Needed: the fork that carries a shuttle's front wheel and swivels on its kingpin. 200 a year.

- Datum: the kingpin's centre. The wheel's axis runs outward from it, and the kingpin leans 8° inward at the top.
- The fork spans a boss 46 mm across and 80 mm long, with a 3 mm bush flange on each end. It must turn freely.
- The kingpin is 20 mm thick and steps down to 16 mm at the lower side.
- A stub axle with a 38 mm shank passes through the fork and is welded in. The hub needs the fork's outer face 55 mm out.
- Two 8 mm ribs are welded inside along its edges. They start 22 mm from the kingpin.
- A steering arm is welded on top and a brake bracket on one edge.
- Worst bump: 9 kN up, 100 mm out.

One strip of 8 mm plate, 84 mm wide, is cut and bent into a C, so the load path from ear to ear has no weld across it. The ears stand square to the kingpin and the web square to the wheel's axis, which makes the bends 98° and 82°. The plate is S355MC, a grade meant for cold bending, which takes the 10 mm inner radius.

The ears are 86.6 mm apart, 0.3 mm clear of each bush flange. In the worst bump, 9 kN acts 22 mm from the ribs and bends the lower ear to about 220 MPa. The kingpin's sideways pull adds some 14 MPa, which brings the ear to 235. Mild steel yields at just that, and having no margin won't do for a part that holds a wheel. S355MC yields at 355, 1.5 times the stress. Without the ribs the lever would be 41 mm and the ear would fail even so.

The ears taper past the kingpin. The upper hole is 20 mm and the lower 16.1 mm, to suit the stepped pin. Both are reamed in line after welding, because welding pulls the ears. The web has a 38.1 mm hole for the stub axle.

CAD program (FreeCAD, mm):

```python
"""Knuckle yoke, bent from S355MC plate."""

import FreeCAD as App
import Part
from FreeCAD import Vector
from math import cos, radians, sin, tan

SIDES = (1, -1)                      # left, right
KINGPIN_LEAN = 8
BOSS_L = 80
KINGPIN_D = 20
KINGPIN_END_D = 16.1
BUSH_FLANGE = 3
YOKE_T, YOKE_R, YOKE_W, YOKE_WEB, EAR_R = 8, 10, 84, 47, 21      # thickness, bend radius, width; kingpin to the web
EAR_Z = BOSS_L / 2 + BUSH_FLANGE + 0.3
STUB_SHANK = 38
X, Y, Z = Vector(1, 0, 0), Vector(0, 1, 0), Vector(0, 0, 1)


def outline(corners):
    """A flat face from corners (x, y) or (x, y, radius)."""
    points = [Vector(c[0], c[1], 0) for c in corners]
    bends = []
    for i, point in enumerate(points):
        radius = corners[i][2] if len(corners[i]) == 3 else 0
        a = (points[i - 1] - point).normalize()
        b = (points[(i + 1) % len(points)] - point).normalize()
        half = a.getAngle(b) / 2
        setback = radius / tan(half)
        middle = point + (a + b).normalize() * (radius / sin(half) - radius) if radius else point
        bends.append((point + a * setback, middle, point + b * setback, radius))

    edges = []
    for bend, following in zip(bends, [*bends[1:], bends[0]]):
        start, middle, end, radius = bend
        if radius:
            edges.append(Part.Arc(start, middle, end).toShape())
        edges.append(Part.LineSegment(end, following[0]).toShape())
    return Part.Face(Part.Wire(edges))


def folded(points, thickness, radius):
    """The section of a bent strip: points are its middle line, radius the inner one of the bends."""
    ways = [(b - a).normalize() for a, b in zip(points, points[1:])]
    sides = []
    for side in SIDES:
        corners = []
        for point, a, b in zip(points, [ways[0], *ways], [*ways, ways[-1]]):
            corner = point + Z.cross(a + b) * (side * thickness / 2 / (1 + a.dot(b)))
            bend = a.cross(b).z * side
            if abs(bend) > 1e-6:
                corners.append((corner.x, corner.y, radius + (thickness if bend < 0 else 0)))
            else:
                corners.append((corner.x, corner.y))
        sides += corners[::side]
    return outline(sides)


def yoke_path():
    """Middle line of the yoke in the knuckle's x and z: upper ear, web, lower ear."""
    lean, web = radians(KINGPIN_LEAN), YOKE_WEB + YOKE_T / 2
    pins = [Vector(-sin(lean), cos(lean), 0) * (way * (EAR_Z + YOKE_T / 2)) for way in SIDES]
    tips = [pin - Vector(cos(lean), sin(lean), 0) * EAR_R for pin in pins]
    corners = [Vector(web, pin.y + (web - pin.x) * tan(lean), 0) for pin in pins]
    return [tips[0], *corners, tips[1]]


EAR = ((-EAR_R, 11, 16), (20, YOKE_W / 2))         # half of an ear's outline from the kingpin: along, across, corner radius
STUB_HOLE = STUB_SHANK + 0.1

lean = App.Rotation(Y, -KINGPIN_LEAN)
kingpin = lean.multVec(Z)

section = folded(yoke_path(), YOKE_T, YOKE_R)
section.Placement = App.Placement(Vector(0, YOKE_W, 0), App.Rotation(X, 90))
yoke = section.extrude(Vector(0, -2 * YOKE_W, 0))

half = [*EAR, (100, YOKE_W / 2)]
ears = outline([*half, *((c[0], -c[1], *c[2:]) for c in half[::-1])])
ears.Placement = App.Placement(kingpin * -100, lean)
yoke = yoke.common(ears.extrude(kingpin * 200))

yoke = yoke.cut(Part.makeCylinder(KINGPIN_END_D / 2, 200, kingpin * -100, kingpin))
yoke = yoke.cut(Part.makeCylinder(STUB_HOLE / 2, 3 * YOKE_T, Vector(YOKE_WEB - 1.5 * YOKE_T, 0, 0), X))
yoke = yoke.cut(Part.makeCylinder(KINGPIN_D / 2, BOSS_L, Vector(0, 0, 0), kingpin))

result = yoke
Part.show(result)
```
